A fixed steel sealing strip passes through a moving carriage. At each end of the carriage this part carries the strip over its highest point. x counts from the carriage's middle, z from the machine's bed.

- Strip: 116 mm wide, 0.3 thick, underside at z 71.5 up to x 43, then falling on a 100 mm radius.
- Carriage deck at z 65.5, from x 38 to 74.5, between walls 118 mm apart.
- Deck recesses: 10 mm across at x 52.5, y ±23, floor at z 56, with M3 threads 6 mm deep.
- The strip presses down with about 28 N and slides at 230 mm/s, dry, with some dust.
- It must not be scratched.
- 1,600 a year.

A dry strip sliding on this part calls for a low-friction plastic, so I mould it in acetal. The load is small; shape and wear decide.

The top follows the strip: flat to x 43, then a 100 mm radius, with its outer edges rounded so none can scrape. It runs from x 40 to 65 and is 108 mm wide, inside the strip's edges.

Solid, it would sink as it cools, so it is cored from beneath to 2 mm walls, with three thin ribs under the top. Two bosses, 9.9 mm across, drop 9.5 mm into the deck's recesses and locate it without dowels. Each is a well with a 2 mm floor, so an M3 x 6 screw sits far below the strip and still has 4 mm of thread. Draft lets the deep bosses leave the mould.

The part in build123d (millimetres):

```python
"""Strip guide."""

from math import cos, radians, sin, tan
from build123d import *

CLEAR = {3: 3.4, 4: 4.5, 6: 6.6, 8: 9}
WALL_Z = 61.5
DECK_Z = 65.5
DRAFT = 1.5
STRIP_W = 116
STRIP_T = 0.3
STRIP_LIFT, STRIP_R, STRIP_SLOPE = 10, 100, 16  # the wave that travels with the carriage
ROLLER_X = 106
STRIP_ARC = (2 * STRIP_R + STRIP_T) * sin(radians(STRIP_SLOPE)), (2 * STRIP_R + STRIP_T) * (1 - cos(radians(STRIP_SLOPE)))
STRIP_FLANK = (STRIP_LIFT - STRIP_ARC[1]) / sin(radians(STRIP_SLOPE))
CREST_X, CREST_Z = ROLLER_X - STRIP_ARC[0] - STRIP_FLANK * cos(radians(STRIP_SLOPE)), WALL_Z + STRIP_LIFT
GUIDE_X, GUIDE_W, GUIDE_WALL, GUIDE_RIBS = (40, 65), 108, 2, (-40, 0, 40)
GUIDE_SCREW, GUIDE_BOSS_D, GUIDE_BOSS_Z, GUIDE_WELL_D = (52.5, 23), 10, 56, 6  # two bosses locate each guide
UP = (Align.CENTER, Align.CENTER, Align.MIN)
DOWN = (Align.CENTER, Align.CENTER, Align.MAX)


def on_top(z, places):
    return [Location((x, y, z)) for x, y in places]


def underneath(z, places):
    return [Location((x, y, z), (180, 0, 0)) for x, y in places]


def bore(places, d, depth, lead_in=0):
    with Locations(*places):
        Cylinder(d / 2, depth, align=DOWN, mode=Mode.SUBTRACT)
        if lead_in:
            Cone(d / 2, d / 2 + lead_in, lead_in, align=DOWN, mode=Mode.SUBTRACT)


def under_strip(inset):
    """All that lies beneath the strip's crest, lowered by inset."""
    with BuildPart() as room:
        with BuildSketch(Plane.XZ):
            with Locations((CREST_X, CREST_Z - STRIP_R)):
                Circle(STRIP_R - inset)
                Rectangle(CREST_X, STRIP_R - inset, align=(Align.MAX, Align.MIN))
        extrude(amount=STRIP_W / 2, both=True)
    return room.part


def guide_body(inset):
    with BuildPart() as body:
        with BuildSketch(Plane.XY.offset(DECK_Z)):
            with Locations((sum(GUIDE_X) / 2, 0)):
                RectangleRounded(GUIDE_X[1] - GUIDE_X[0] - 2 * inset, GUIDE_W - 2 * inset, 3.5 - inset)
        extrude(amount=STRIP_LIFT, taper=DRAFT)
        add(under_strip(inset), mode=Mode.INTERSECT)
        rim = [edge for edge in body.edges() if edge.bounding_box().min.Z > DECK_Z + 0.5 and not (edge.length > GUIDE_W / 2 and abs(edge.center().X - CREST_X) < 0.01)]
        fillet(rim, 0.6)
    return body.part


screws = [(GUIDE_SCREW[0], s * GUIDE_SCREW[1]) for s in (1, -1)]
boss, taper = GUIDE_BOSS_D / 2 - 0.05, tan(radians(1))
with BuildPart() as guide:
    add(guide_body(0))
    add(guide_body(GUIDE_WALL), mode=Mode.SUBTRACT)
    with BuildSketch(Plane.XY.offset(DECK_Z)):
        with Locations(*[(sum(GUIDE_X) / 2, y) for y in GUIDE_RIBS]):
            Rectangle(GUIDE_X[1] - GUIDE_X[0] - GUIDE_WALL, GUIDE_WALL / 2)
        with Locations(*screws):
            Circle(boss)
    extrude(amount=STRIP_LIFT, taper=-DRAFT)
    add(guide_body(0), mode=Mode.INTERSECT)
    with Locations(*on_top(GUIDE_BOSS_Z, screws)):
        Cone(boss - (DECK_Z - GUIDE_BOSS_Z) * taper, boss, DECK_Z - GUIDE_BOSS_Z, align=UP)
    with Locations(*on_top(GUIDE_BOSS_Z + GUIDE_WALL, screws)):
        Cone(GUIDE_WELL_D / 2, GUIDE_WELL_D / 2 + (CREST_Z - GUIDE_BOSS_Z) * taper, CREST_Z - GUIDE_BOSS_Z, align=UP, mode=Mode.SUBTRACT)
    bore(underneath(GUIDE_BOSS_Z, screws), CLEAR[3], GUIDE_WALL)

result = guide.part
```
